A torch cable, 26 mm thick, arcs over the forearm of a welding robot and would drop onto it. Your part props it up; 450 a year.

It starts in an aluminium block on the elbow: a hole of 8.1 mm, 30 mm long, with two M5 set screws from above, 8 and 22 mm from the hole's rear end. Take that rear end as zero and the hole's axis as level. A rubber collar rides on the far end, 412 mm forward and 75 mm up. Its socket is 8 mm wide and 28 deep, is glued on, and slopes up at 13°.

The cable's weight and its swing load the collar with up to 40 N in any direction, thousands of times a day. Now and then a fixture or a person knocks against it; it should give way and come back, so that the cable's path stays as taught. Spatter lands on it.

Since it must give way and return, I want a spring and not a bracket. A 10 mm round rod goes into both the block and the collar directly, with no end fittings, and is bent from spring wire in one stroke. The brief has both made for 8 mm, so I ask the block's designer for a hole of 10.1 mm and the collar's for a socket of 10; each piece has room for it.

It runs 82 mm straight, turns up by 13° on a 40 mm radius, and goes on for 330 mm. That puts the end 82 + 9 + 321.5 = 412 mm forward and 1 + 74 = 75 mm up, already lying in line with the socket.

From the block's front to the collar is 382 mm, so 40 N bend it with 15.3 Nm. The modulus of 8 mm round is 50 mm³, and the stress would be 304 N/mm². The load swings both ways thousands of times a day. For that, smooth drawn wire bears about 450, and only about half as much where the block's mouth and the set screws chafe it. There a rod of 8 mm would be stressed about a third too high, and might crack in time. 10 mm round has a modulus of 98 mm³, which brings the stress down to 156 N/mm². A knock of 60 N at the collar would already leave mild steel of that size bent; spring steel yields only at about 1200, which takes 300 N. Under 40 N the end moves about 7 mm, and the cable follows without harm.

Paint protects it from rust, but the first 30 mm, which sit in the block, stay bare: a coat of 0.05 mm or more all round would fill the hole's 0.1 mm of play. The set screws press straight on the round, so the rod can still be turned and set on the robot. The model below has no paint.

The part in OpenSCAD (millimetres):

```openscad
/*
Support rod.
*/

$fn = 96;

ROD_D = 10;  // 8 might crack in time where the block and its screws chafe it
ROD_X0 = 168;
ROD_X1 = 250;
ROD_R = 40;
ROD_BEND = 13;
ROD_L = 330;

// The end of a rod that runs along x, bends toward y and runs on.
// side and up shift the point off the rod's axis.
function bend_end(run, radius, angle, tail, side = 0, up = 0) = [
    run + tail * cos(angle) + (radius - side) * sin(angle),
    radius + tail * sin(angle) - (radius - side) * cos(angle),
    up
];

module bent(d, run, radius, angle, tail) {
    n = $fn;
    steps = max(1, ceil(angle * n / 360) * 4);

    // [angle, distance along the tangent] of each section
    sections = concat(
        [[0, -run]],
        [for (i = [0 : steps]) [angle * i / steps, 0]],
        [[angle, tail]]
    );
    last = len(sections) - 1;

    points = [
        for (s = sections, i = [0 : n - 1])
            bend_end(run, radius, s[0], s[1],
                     d / 2 * cos(360 * i / n), d / 2 * sin(360 * i / n))
    ];
    sides = [
        for (k = [0 : last - 1], i = [0 : n - 1])
            let (j = (i + 1) % n)
            [k * n + i, (k + 1) * n + i, (k + 1) * n + j, k * n + j]
    ];
    ends = [
        [for (i = [0 : n - 1]) i],
        [for (i = [n - 1 : -1 : 0]) last * n + i]
    ];

    polyhedron(points = points, faces = concat(sides, ends), convexity = 4);
}

bent(ROD_D, ROD_X1 - ROD_X0, ROD_R, ROD_BEND, ROD_L);
```
